Please design the replaceable seal on which a sampling needle lands, some hundred times per plate.

It sits at the bottom of a reamed 4.00 mm bore in an acrylic body, on a flat floor with a 1 mm outlet in the middle. Count heights from that floor. The needle comes from above, 1.6 mm across, with a square end 1.4 mm outside and 0.6 mm inside. It stops at 2.5 mm and presses with 7 N. It may arrive up to 0.8 mm off centre. Sample then flows from needle to outlet at about 1 bar, and must not leak up past the needle's end. A drain opens in the bore's wall from 6.2 mm up and must stay free.

Cells, saline, diluted bleach. It must hold without glue. 400 a year, plus spares.

The seal is face to face: the needle's end on a soft floor. Its ring has 1.26 mm², so 7 N gives 5.5 MPa against 0.1 MPa of liquid. PTFE yields enough to follow the steel and stands the chemicals. It also creeps, which is why the piece is a separate insert.

It is 4.04 mm across for the 4.00 bore and held by that press fit, with a lead-in of 0.15 over 0.5 mm. The needle pushes it down on the floor, so the fit carries no working load. At 5 mm high it stays clear of the drain.

The needle's bore is 2.5 mm deep, made 1.70 because pressing in closes it to about 1.66; the 1.6 needle then runs free and all its force reaches the floor. A 90 degree mouth, 3.5 mm wide, catches a needle that is off centre. Below, a 0.6 mm hole matches the needle's own.

Turned from rod, then turned round for the lead-in.

The model, in OpenSCAD:

```openscad
// Port seat. Pressed in from above, so that it bears only the needle, which runs free in its bore and seals on its floor with 5.5 MPa.

$fn = 96;

PORT_SEAT_Z = [152, 157];
NEEDLE_BORE = 0.6;
NEEDLE_Z = [154.5, 186.5];

PORT_SEAT_D = 4.04;  // pressed into the reamed port, the seat's bore closes to 1.66
SEAT_BORE = 1.7;
SEAT_MOUTH = 3.5;
SEAT_LEAD_IN = [0.15, 0.5];

high = PORT_SEAT_Z[1] - PORT_SEAT_Z[0];
stop = NEEDLE_Z[0] - PORT_SEAT_Z[0];
r = PORT_SEAT_D / 2;
ease = SEAT_LEAD_IN[0];
rise = SEAT_LEAD_IN[1];
sink = (SEAT_MOUTH - SEAT_BORE) / 2;  // depth of the 90 degree countersink

module seat() {
    rotate_extrude()
        polygon([
            // outside, with the lead-in at the bottom
            [NEEDLE_BORE / 2, 0],
            [r - ease, 0],
            [r, rise],
            [r, high],
            // mouth, bore and floor
            [SEAT_MOUTH / 2, high],
            [SEAT_BORE / 2, high - sink],
            [SEAT_BORE / 2, stop],
            [NEEDLE_BORE / 2, stop]
        ]);
}

seat();
```
